This panel closes the rear of an indoor charging cart and forms its rear left corner. A removable service cover on the left side shuts against that corner.

Take x from the cart's left face, heights from the panel's foot, and depths forward from the rear face. The cart is 560 wide, and the top rests on the panel at 1,051 mm. Inside, 1.2 mm in from the rear face, lie flanges to join: the right wall's, 15 wide at the right edge; the partition's, at x = 58 to 74; and those of shelves whose tops are at 263, 525 and 787. The right wall's corner has an outside radius of 2.4.

The cover's inner face is at x = 8.2 and its edge 18.5 forward. Its M4 screws are 27 forward, at 30, 366, 702, 991 and 1,038 high.

A mains inlet (cut-out 27.5 x 31.5) sits at x = 36, 241 high, and a breaker (34 x 50) at x = 36, 306 high. The base has a locating slot for an 8 mm tab under the cover's seat. We build 1,000 carts a year.

A separate corner post would add a long seam, so the panel's left edge is folded into the post. The material is 1.2 mm DC01, laser cut, folded, welded and powder coated.

From the rear face the sheet turns 17 mm forward along the cart's side, then steps in to x = 8.2 and runs forward again as a land. The cover lies on this land, below the post's face, with 1.5 mm between its edge and the step.

Five 5.4 mm holes in the land take pressed-in M4 nuts, because 1.2 mm sheet is too thin for a useful thread.

The right edge stops 2.4 mm short of the cart's side, where the wall's bend begins. The panel then lies flat on the wall's flange for spot welding.

The inlet and breaker snap into plain rectangular cut-outs, with a 24 mm web between them. A tab 8 mm wide and 6 mm long fits the base's slot and locates the post.

The model, in FreeCAD:

```python
"""Back. x from the cart's left face, y from its front, z from the ground: the rear face is at y = 375, the panel's foot at z = 178."""

import FreeCAD as App
import Part
from FreeCAD import Vector

T, BEND_R = 1.2, 1.2
CLINCH_M4 = 5.4
WIDTH, DEPTH, HEIGHT = 560, 375, 1245
CASTER_H = 151
BASE_H = 27
TOP_H = 16
FLOOR = CASTER_H + BASE_H
WALL_H = HEIGHT - TOP_H - FLOOR
TAB_W = 8
TAB_L = 6
COVER_X = 7
COVER_EDGE = 17
COVER_LAND = 34
COVER_SCREW_Y = (27, DEPTH - 27)
COVER_SCREW_Z = (208, 544, 880, 1169, 1216)
INLET_AT, INLET_CUT = (36, 419), (27.5, 31.5)  # fused IEC 60320 C14 inlet
BREAKER_AT, BREAKER_CUT = (36, 484), (34, 50)

# the step at the left post, in which the cover lies
LAND_X = COVER_X + T
LAND_Y = DEPTH - COVER_LAND
STEP_Y = DEPTH - COVER_EDGE
END_X = WIDTH - BEND_R - T

points = [
    (LAND_X, LAND_Y),
    (LAND_X, STEP_Y),
    (0, STEP_Y),
    (0, DEPTH),
    (END_X, DEPTH),
    (END_X, DEPTH - T),
    (T, DEPTH - T),
    (T, STEP_Y + T),
    (LAND_X + T, STEP_Y + T),
    (LAND_X + T, LAND_Y),
]
profile = Part.makePolygon([Vector(x, y, FLOOR) for x, y in points + points[:1]])
back = Part.Face(profile).extrude(Vector(0, 0, WALL_H))

# inner and outer corner of each bend
for x, y, r in [
    (LAND_X, STEP_Y, BEND_R),
    (LAND_X + T, STEP_Y + T, BEND_R + T),
    (T, STEP_Y + T, BEND_R),
    (0, STEP_Y, BEND_R + T),
    (T, DEPTH - T, BEND_R),
    (0, DEPTH, BEND_R + T),
]:
    corner = [
        e for e in back.Edges
        if all(abs(v.X - x) < 1e-5 and abs(v.Y - y) < 1e-5 for v in e.Vertexes)
    ]
    back = back.makeFillet(r, corner)

tab = Part.makeBox(T, TAB_W, TAB_L, Vector(LAND_X, LAND_Y, FLOOR - TAB_L))
back = back.fuse(tab).removeSplitter()

clinch_holes = [
    Part.makeCylinder(CLINCH_M4 / 2, T, Vector(LAND_X, COVER_SCREW_Y[1], z), Vector(1, 0, 0))
    for z in COVER_SCREW_Z
]
back = back.cut(clinch_holes)

for (x, z), (width, height) in ((INLET_AT, INLET_CUT), (BREAKER_AT, BREAKER_CUT)):
    opening = Part.makeBox(width, T, height, Vector(x - width / 2, DEPTH - T, z - height / 2))
    back = back.cut(opening)

result = back
Part.show(result)
```
